On a robot's outer arm, one part must keep two bearings and two linear bushes from creeping out of their bores; the axial load is only the friction of the sliding shaft and rods, and the place is dry and covered. Taking the shaft axis and the bearings' top as datum, the paired bearings are 72 mm outside, with inner rings 57 mm across that turn, and the Ø28 bushes for 16 mm rods sit 60 mm behind the axis and 42 mm to each side; all stand 0.3 mm proud of the casting. Four M5 screws come through on Ø91, in line with and square to the arm, a Ø56 boss turns in the middle, and a pulley's teeth run from 6 mm up; 200 a year.

One flat plate does all four jobs, so it is laser-cut from mild steel and zinc plated, with no machining. It is 4 mm thick, which leaves 2 mm under the pulley's teeth.

The middle hole is 65 mm. The plate then covers 3.5 mm of the outer rings all round, clears the turning inner rings by 4 mm and lets the boss through.

The outline is a Ø105 disc round the screws, with two arms 28 mm wide that reach over the bushes and cover them whole. Each rod passes through an 18 mm hole with 1 mm of room, while the plate still bears on 5 mm of the bush's end.

Because rings and bushes stand 0.3 mm proud, the plate always lands on them first and the screws' pull reaches them.

The part in build123d (millimetres):

```python
"""Retainer. ."""

import math
from collections import namedtuple
from build123d import *

NOSE_SCREWS = 91
ROD_X = 60
ROD_Y = 42
BUSH = (16, 28, 37)
CAP_T = 4
BOSS_SHOULDER_D = 65
DECK_ROD_WAY = 20
RODS = [(ROD_X, -ROD_Y), (ROD_X, ROD_Y)]
STANDING, HANGING = (Align.CENTER, Align.CENTER, Align.MIN), (Align.CENTER, Align.CENTER, Align.MAX)
PITCH = {3: 0.5, 4: 0.7, 5: 0.8, 6: 1, 8: 1.25, 12: 1.75, 16: 1.5}
CORE = {3: 2.5, 4: 3.3, 5: 4.2, 6: 5, 8: 6.8, 12: 10.2, 16: 14.5}
CLEAR = {3: 3.4, 4: 4.5, 5: 5.5, 6: 6.6, 8: 9}
COUNTERBORE = {4: 8, 5: 10, 6: 11, 8: 14.5, 16: 24}
Holes = namedtuple("Holes", "kind size places depth sink", defaults=[0])


def polar(radius, degrees):
    return radius * math.cos(math.radians(degrees)), radius * math.sin(math.radians(degrees))


def circle(d, count, first=0, x=0):
    return [(x + polar(d / 2, first + 360 * k / count)[0], polar(d / 2, first + 360 * k / count)[1]) for k in range(count)]


def above(points, z):
    return [Pos(x, y, z) for x, y in points]


def tap_depth(holes):
    return holes.depth + 2 * PITCH[holes.size]


def core_depth(holes):
    return holes.depth + 4 * PITCH[holes.size]


def drill(*tables):
    """Cuts these holes in the part that is being built."""
    for holes in tables:
        kind, size, places, depth, sink = holes
        steps = {
            "tap": lambda: [(size, tap_depth(holes)), (CORE[size], core_depth(holes))],
            "tap through": lambda: [(size, depth)],
            "clear": lambda: [(CLEAR[size], depth)] + [(COUNTERBORE[size], sink)] * bool(sink),
            "sunk": lambda: [(CLEAR[size], depth)],
            "spot face": lambda: [(COUNTERBORE[size], depth)],
            "plain": lambda: [(size, depth)],
            "blind": lambda: [(size, depth)],
            "dowel": lambda: [(size, depth + 1), (size - 0.2, depth + 2)],
            "dowel through": lambda: [(size, depth)],
            "reamed": lambda: [(size, depth + 1)],
        }[kind]()
        with Locations(*places):
            for d, length in steps:
                Cylinder(d / 2, length, align=HANGING, mode=Mode.SUBTRACT)
            if kind == "blind":
                with Locations((0, 0, -depth)):
                    Cone(0, size / 2, 0.3 * size, align=HANGING, mode=Mode.SUBTRACT)
            if kind == "sunk":
                Cone(size / 2, 1.12 * size, 0.62 * size, align=HANGING, mode=Mode.SUBTRACT)


def bore(d, z0, z1, x=0, y=0):
    with Locations((x, y, min(z0, z1))):
        Cylinder(d / 2, abs(z1 - z0), align=STANDING, mode=Mode.SUBTRACT)


def retainer_outline(margin=0):
    """Covers the hub's bearings, and the whole of each ball bush."""
    with BuildSketch() as sketch:
        Circle(NOSE_SCREWS / 2 + 7 + margin)
        for x, y in RODS:
            with Locations((x / 2, y / 2)):
                SlotCenterToCenter(math.hypot(x, y), BUSH[1] + 2 * margin, rotation=math.degrees(math.atan2(y, x)))
        fillet(sketch.vertices().filter_by(lambda v: abs(math.hypot(v.X, v.Y) - NOSE_SCREWS / 2 - 7 - margin) < 1e-3 and abs(v.Y) > 1), 8)
    return sketch.sketch


RETAINER_HOLES = [Holes("clear", 5, above(circle(NOSE_SCREWS, 4), CAP_T), CAP_T), Holes("plain", DECK_ROD_WAY - 2, above(RODS, CAP_T), CAP_T)]

with BuildPart() as part:
    extrude(retainer_outline(), CAP_T)
    bore(BOSS_SHOULDER_D, 0, CAP_T)
    drill(*RETAINER_HOLES)

result = part.part
```
